Where a motor's power cable enters the frame, splashes must stay out (IP44) and the wires must not chafe. From the centre of the cover on the frame's flat top: the cover is 33 × 26 mm, and its rim stops 1.2 mm above the frame on three feet, 5.2 mm across, at (-12, -8.5), (-12, 8.5) and (12, -8.5). An 8 mm cable enters through the left side, its axis 4.8 mm above the frame, in a tunnel of 4.8 mm radius with sides that widen 4° downward. Hard ribs grip the cable from 4.5 mm inside that side. Three 1.6 mm wires go down through a 12 mm hole at (2, 3.5), where the frame is 5 to 6 mm thick. Under the hole's front edge, toward -y, the stator's plastic insulator lies 5.8 mm below the frame's top. The frame gets hot and may be oily. Each motor has one, 3,000 a year.

Three troubles meet here: leaks under the cover and round the cable, and the sharp edge of the hole. One NBR moulding is meant to deal with all of them and can't be fitted in the wrong order. NBR stands oil and is soft enough to take up the cable's tolerance.

The sheet is 1.5 mm thick and squeezed to 1.2 mm, a fifth of its thickness. Holes of 5.4 mm let the cover's feet through to the frame. Over the cable and beside it, a sleeve of 1.1 mm is pressed into the 0.8 mm left in the tunnel. Under the cable the rubber is 0.8 mm thick as moulded, and the sleeve's crown and the cover's ribs press the cable down onto it. The sleeve is 4.3 mm long, so it ends before the gripping ribs. It follows the tunnel's arch, widening sides included.

A bush with a 1 mm wall lines the hole. Its 10 mm bore passes the three wires easily. Its end follows the curve of the frame's bore, which has a radius of 33 mm about an axis 38 mm below the frame's top, and stands 0.4 mm beyond the metal: the bush is 5.4 mm long at x = 0, growing to 6.4 mm at the right. So it covers the wall's edge all round, and stays 0.4 mm clear of the insulator. A bush 5.4 mm long all round would end up to 0.6 mm short on the right, and the wires could chafe on the bare edge. A bush 6.4 mm long all round would hit the insulator. The piece is compression-moulded, with a side pin for the cable's bore.

CAD program (build123d, mm):

```python
"""Lead seal. Gasket, cable sleeve and bush in one, drawn free: the cover squeezes it."""

import math
from build123d import *

SQUARE = 76  # over the flats of the frame; its bore of 66 runs along y, in the middle
SHUT_OFF = 4
LEAD_HOLE, LEAD_HOLE_X, LEAD_HOLE_Y = 12, 2, 3.5
COVER_W = 33
COVER_L = 26
COVER_R = 1
COVER_SCREW_X = 12
COVER_SCREW_Y = 8.5
COVER_FOOT_D = 5.2  # the screws clamp through three feet, which set the squeeze
SEAL_T = 1.5
SLEEVE_T = 1.1
SLEEVE_FITTED = 0.8
SLEEVE_LONG, BUSH_L, BUSH_T = 4.3, 5.4, 1  # the bush's length is at x = 0
POWER_D = 8
CABLE_Z = SLEEVE_FITTED + POWER_D / 2
DOWN = (Align.CENTER, Align.CENTER, Align.MAX)


def tan(degrees):
    return math.tan(math.radians(degrees))


COVER_HOLES = [(-COVER_SCREW_X, -COVER_SCREW_Y), (-COVER_SCREW_X, COVER_SCREW_Y), (COVER_SCREW_X, -COVER_SCREW_Y)]


def arch(x, radius):
    """The section of the cable's tunnel, across x: round above the cable, with drafted sides down to the frame."""
    spread = CABLE_Z * tan(SHUT_OFF)
    with BuildSketch(Plane.YZ.offset(x)) as sketch:
        with BuildLine():
            ThreePointArc((radius, CABLE_Z), (0, CABLE_Z + radius), (-radius, CABLE_Z))
            Polyline((-radius, CABLE_Z), (-radius - spread, 0), (radius + spread, 0), (radius, CABLE_Z))
        make_face()
    return sketch.sketch


with BuildPart() as seal:
    with BuildSketch():
        RectangleRounded(COVER_W, COVER_L, COVER_R)
        with Locations(*COVER_HOLES):
            Circle(COVER_FOOT_D / 2 + 0.1, mode=Mode.SUBTRACT)
    extrude(amount=SEAL_T)
    with Locations((LEAD_HOLE_X, LEAD_HOLE_Y)):  # the bush that lines the frame's hole
        Cone(LEAD_HOLE / 2 - 0.1, LEAD_HOLE / 2, BUSH_L + 1.5, align=DOWN)
        Hole(LEAD_HOLE / 2 - BUSH_T)
    with Locations(Location((0, 0, -SQUARE / 2), (90, 0, 0))):  # trims the bush's end to the curve of the frame's bore, 0.4 beyond the metal
        Cylinder(SQUARE / 2 - BUSH_L, COVER_L, mode=Mode.SUBTRACT)
    extrude(arch(-COVER_W / 2, POWER_D / 2 + SLEEVE_T), SLEEVE_LONG, dir=(1, 0, 0))
    with BuildSketch(Plane.YZ.offset(-COVER_W / 2)):
        with Locations((0, CABLE_Z)):
            Circle(POWER_D / 2)
    extrude(amount=COVER_W / 2, mode=Mode.SUBTRACT)

result = seal.part
```
